Marbles and blocks must not roll off the tray of a toy lift. This is its long wall, two to a kit and 40,000 a year.

It stands on a 2.5 wooden deck, which has a mortise for it at the wall's middle, 14.75 long and 2.7 wide. Measured from the wall's middle, the end walls (2.5 sheet) are centred at ±44.75. Each pushes an ear through the line of your wall, 6.7 high, starting 1.4 above the deck. The ear should locate the walls but not be a tight fit. Tabs of the rails below end flush with the deck under your wall. They are 15 long and centred at ±30.5, so stay out of the deck there.

The rim must be at least 8 high everywhere and no more than 30, or the lift folds too tall. Children press it in by hand, without glue, and handle it a lot; the loads are only those of their fingers.

Finger loads and a straight line make this a plain strip: 2.5 plywood, laser-cut in one outline, 92 x 19. The upper corners are rounded to R10 for the children's hands, and the wall is still 9 high at its ends.

At each end a notch, 2.5 x 7, takes the end wall's ear with 0.15 of play above and below. The strip left under the notch is only 1.25 high, so it is the piece's weak spot in handling.

The rails' tabs occupy the deck at ±30.5, so the wall is held by one tab in the middle, 15 long and one sheet deep. A 0.8 slit splits it and runs 6.5 up into the wall, so the two halves can give a little as they are pressed in. The tab's corners have a 0.4 lead-in. Two shallow arcs, 6 long and 1.1 high, lie over the middle of the rails' tabs. They don't clear the whole 15 of a tab: one that stands proud of a thin deck still lifts the wall by as much, and beyond 0.15 the weak strip under the notch bears on the ear. The arcs must grow to 17 long at the same height; they then clear a tab that stands up to 0.3 proud.

The model, in FreeCAD:

```python
"""Side wall."""

import FreeCAD as App
import Part
from FreeCAD import Vector

PLY = 2.5
TAB_LEAD = 0.4  # lead-in on the corners of tabs
RAIL_TAB_PITCH = 61
WALL_L, WALL_H, WALL_R = 92, 19, 10
EAR_Z, EAR_H, EAR_PLAY = 1.4, 6.7, 0.3  # the ears only locate the walls
SPRING_TAB, SLIT_W, SLIT_H = 15, 0.8, 6.5
RELIEF_L, RELIEF_H = 6, 1.1
END_WALL_Y = (WALL_L - PLY) / 2


def tab(length):
    """A tab one sheet deep that hangs below the x axis, with a lead-in on both corners."""
    x, z = length / 2, -PLY / 2
    outline = Part.makePolygon([
        Vector(-x, 0, z),
        Vector(-x, -PLY + TAB_LEAD, z),
        Vector(-x + TAB_LEAD, -PLY, z),
        Vector(x - TAB_LEAD, -PLY, z),
        Vector(x, -PLY + TAB_LEAD, z),
        Vector(x, 0, z),
        Vector(-x, 0, z),
    ])
    return Part.Face(outline).extrude(Vector(0, 0, PLY))


def panel(length, height, radius):
    """A panel that stands on the x axis, with its upper corners rounded."""
    box = Part.makeBox(length, height, PLY, Vector(-length / 2, 0, -PLY / 2))
    corners = [
        e for e in box.Edges
        if e.CenterOfMass.y > height - 0.01 and abs(e.CenterOfMass.x) > length / 2 - 0.01
    ]
    return box.makeFillet(radius, corners)


def arc_radius(chord, height):
    return (chord**2 / 4 + height**2) / (2 * height)


relief_r = arc_radius(RELIEF_L, RELIEF_H)
wall = panel(WALL_L, WALL_H, WALL_R)
cutters = []
for side in (-1, 1):
    # Notches for the end walls' ears
    cutters.append(Part.makeBox(
        PLY, EAR_H + EAR_PLAY, PLY,
        Vector(side * END_WALL_Y - PLY / 2, EAR_Z - EAR_PLAY / 2, -PLY / 2),
    ))
    # Reliefs over the rails' tabs
    cutters.append(Part.makeCylinder(
        relief_r, PLY,
        Vector(side * RAIL_TAB_PITCH / 2, RELIEF_H - relief_r, -PLY / 2),
    ))
wall = wall.cut(cutters)

# The slit lets the tab spring in its mortise.
wall = wall.fuse(tab(SPRING_TAB)).removeSplitter()
wall = wall.cut(Part.makeBox(SLIT_W, 2 * SLIT_H, PLY, Vector(-SLIT_W / 2, -SLIT_H, -PLY / 2)))

result = wall.removeSplitter()
Part.show(result)
```
